The supplies, driver and controls of a bench tester, 2.4 kg, sit on one tray that must come out through a rear opening 384 mm wide. Only its rear edge can be reached with a screwdriver. Take the midpoint between two front studs as datum, x across and y to the rear. The studs are at x ±172, with 2.5 mm necks and 4.5 mm heads that leave 1.7 mm beneath; two M4 standoffs are at (±182, 248). All four carry the tray 10.5 mm above the floor.

Units, by centre and screws: 48 V supply (116, 151), four M4 at ±25, ±75, from below; 24 V supply (13, 209), two M3 at y ±27.5, from below; driver (-108, 186), M4 at x ±70; rails at (-70, 66) and (-102, 243), M4 at x ±96 and ±51. Wires are tied down at (50.5, 106), (50.5, 36) and (85, 15). The tray is earthed through the 48 V supply's case and screws. Dry lab, 60 a year.

This is a flat plate that must slide in blind at the front and be screwed down at the rear. I cut it by laser from 1.5 mm galvanised sheet. That fits under the stud heads with 0.2 mm to spare, and the zinc stays bare, so the 48 V supply's screws earth the tray without scraping off paint.

- It measures 376 x 270, which leaves 4 mm each side in the opening.
- Two notches in the front edge are about 11 mm wide at the mouth and narrow to 2.9 mm. They guide the tray onto the 2.5 mm necks, and the heads then hold it down.
- At the rear, two 4.5 mm holes take the only screws to undo.
- The supplies have threads of their own, so they get clearance holes. Driver and rails are screwed from above, into M4 clinch nuts in six 5.4 mm holes.
- Three 4.8 mm holes take push-in cable ties.

The part in CadQuery (millimetres):

```python
"""Tray. The brief's datum, midway between the front studs, is at (0, 69) here; the underside is at z = 0."""

import cadquery as cq

CLEAR = {3: 3.4, 4: 4.5, 5: 5.5, 6: 6.6, 8: 9.0}  # ISO 273
CLINCH_HOLE = {3: 4.2, 4: 5.4, 5: 6.4}
TRAY_W, TRAY_L, TRAY_T, TRAY_Y = 376, 270, 1.5, 197
STANDOFFS = [(x, TRAY_Y + 120) for x in (-182, 182)]
TRAY_STUDS = [(x, TRAY_Y - TRAY_L / 2 + 7) for x in (-172, 172)]  # the tray's front edge slides under their heads
TRAY_NOTCH = 2.9
MOTOR_SUPPLY_AT = (116, 220)
MOTOR_SUPPLY_HOLES = [(x, y) for x in (-25, 25) for y in (-75, 75)]
LOGIC_SUPPLY_AT = (13, 278)
LOGIC_SUPPLY_HOLES = [(0, -27.5), (0, 27.5)]
DRIVER_AT = (-108, 255)
DRIVER_HOLES = [(-70, 0), (70, 0)]
RAIL_L = 228
RAIL_AT = (-70, 135)
RAIL_END = 18
PLUG_RAIL_L = 138
PLUG_RAIL_AT = (-102, 312)
ANCHOR_HOLE = 4.8
TRAY_TIES = [(50.5, 175, 0), (50.5, 105, 0), (85, 84, 90)]  # x, y, turn


def shifted(points, by):
    return [(x + by[0], y + by[1]) for x, y in points]


def mirrored(half):
    return [*half, *((-x, y) for x, y in reversed(half))]


def rail_holes(length, place=(0, 0)):
    return shifted([(side * (length / 2 - RAIL_END), 0) for side in (-1, 1)], place)


part = (
    cq.Workplane("XY")
    .box(TRAY_W, TRAY_L, TRAY_T, centered=(True, True, False))
    .edges("|Z")
    .fillet(5)
    .translate((0, TRAY_Y, 0))
    .pushPoints([*STANDOFFS, *shifted(MOTOR_SUPPLY_HOLES, MOTOR_SUPPLY_AT)])
    .circle(CLEAR[4] / 2)
    .cutBlind(TRAY_T)
    .pushPoints(shifted(LOGIC_SUPPLY_HOLES, LOGIC_SUPPLY_AT))
    .circle(CLEAR[3] / 2)
    .cutBlind(TRAY_T)
    .pushPoints([*shifted(DRIVER_HOLES, DRIVER_AT), *rail_holes(RAIL_L, RAIL_AT), *rail_holes(PLUG_RAIL_L, PLUG_RAIL_AT)])
    .circle(CLINCH_HOLE[4] / 2)
    .cutBlind(TRAY_T)
    .pushPoints([place[:2] for place in TRAY_TIES])
    .circle(ANCHOR_HOLE / 2)
    .cutBlind(TRAY_T)
)

notch = mirrored([(TRAY_NOTCH / 2 + 5, -8), (TRAY_NOTCH / 2, -3), (TRAY_NOTCH / 2, 2)])
for place in TRAY_STUDS:
    part = part.cut(cq.Workplane("XY").polyline(shifted(notch, place)).close().extrude(TRAY_T))

result = part
```
